There's a spare window in the rear panel of a bench instrument, and it needs closing. The window is 14 mm wide and 15 mm high, in stainless sheet 1.0 mm thick.

The closure goes in from outside by thumb, without tools or loose hardware, and must not rattle or fall out when the unit is carried. It carries no other load. On the outside there are 5 mm of free panel round the window; behind it 10 mm are clear. The panel gets wiped with 70% ethanol and stays below 50 °C. We need 1,500 a year.

With no tools and no loose hardware, the part has to snap in. I mould it in one piece from PA6, which is tough and stands ethanol.

The face is 16 x 17 mm and 1.2 mm thick, so it overlaps the window by 1 mm all round. Two legs, 14.7 mm wide and 1 mm thick, go 8 mm down, well inside the window. Each turns outward and comes back up as a free arm, also 1 mm thick, with a 1 mm gap between the two. The arms end 0.5 mm short of the face; they stand 0.05 mm inside the window's left and right edges and centre the part. Each has a barb that reaches 0.35 mm past the edge and leaves 0.05 mm behind the sheet, so it can't rattle much. Below the barb the arm slopes back inside the window's edge, and the round turn at the bottom leads it in.

The barbs and the gaps are undercuts, so the mould needs slides, which draw along the legs' width.

The legs are folded because a straight one can't be pushed in by thumb. The sheet sets the barb just under the face, so only some 1.5 mm of a straight leg can bend. Over that, 0.35 mm strains the root of a leg 1.1 mm thick by about 1.5 x 1.1 x 0.35 / 1.55² = 24%, and PA6 takes at most about 8%. The formula is rough for so stubby a leg, but the miss is threefold, and the thumb on the face keeps it from bowing to help. A tip that reaches further back changes nothing, as the barb stays where it is.

The folded leg's arm bends over the 5.45 mm from the turn to the crest of the barb, so the strain is 1.5 x 1 x 0.35 / 5.45² = 1.8%. PA6 is stiffest when dry, at about 3000 MPa, and each barb then presses on the window's edge with 3000 x 14.7 x 1³ x 0.35 / (4 x 5.45³) = 24 N. With the barb's slope of 15° and friction of 0.3 that takes some 15 N for each arm, or 30 N in all, which a thumb can give. The legs reach 7 mm behind the sheet, where 10 mm are clear.

CAD program (build123d, mm):

```python
"""Blank."""

from build123d import *

SHEET = 1
BLANK_HOLE = (14, 15)


def span(size, middle=0):
    return middle - size / 2, middle + size / 2


def drafted(sketch, plane, high, angle):
    """A sketch drawn up from its plane; it narrows by the draft angle."""
    with BuildPart() as prism:
        extrude(sketch, high)
        if angle:
            draft(prism.faces().filter_by(Axis.Z, reverse=True), Plane.XY, angle)
    return plane * prism.part


def box(x, y, z, r=0, draft=0, mode=Mode.ADD):
    """A block over the spans x and y, from z[0] to z[1]; it narrows that way by its draft."""
    with BuildSketch() as plan:
        size = abs(x[1] - x[0]), abs(y[1] - y[0])
        RectangleRounded(*size, r) if r else Rectangle(*size)
    add(drafted(plan.sketch, Plane((sum(x) / 2, sum(y) / 2, z[0]), (1, 0, 0), (0, 0, z[1] - z[0])), abs(z[1] - z[0]), draft), mode=mode)


def outline(plane, points, grow=0):
    """A face through points (u, v) or (u, v, corner radius)."""
    with BuildSketch(plane) as face:
        Polygon(*[p[:2] for p in points], align=None)
        for u, v, r in (p for p in points if len(p) > 2):
            fillet(face.vertices().sort_by_distance((u, v, 0))[0], r)
        if grow:
            offset(amount=grow, kind=Kind.INTERSECTION)
    return face.sketch


def front(points, y, mode=Mode.ADD):
    """A section (x, z) drawn out over the span y."""
    extrude(outline(Plane.XZ.offset(-y[0]), points), y[1] - y[0], dir=(0, 1, 0), mode=mode)


(w, h), face = BLANK_HOLE, 1.2
with BuildPart() as blank:
    box(span(w + 2), span(h + 2), (0, face), 0.6, 3)
    for s in (-1, 1):  # snap legs, folded so that each barb sits on an arm long enough to bend
        leg = [(-3.05, 0), (-2.05, 0), (-2.05, -7, 0.4), (-1.05, -7, 0.4), (-1.05, -0.5), (-0.05, -0.5), (-0.05, -SHEET - 0.05),
               (0.35, -SHEET - 0.05), (0.35, -SHEET - 0.55), (-0.05, -3), (-0.05, -8, 1.4), (-3.05, -8, 1.4)]
        front([(s * (w / 2 + x), z, *r) for x, z, *r in leg], span(h - 0.3))

result = blank.part
```
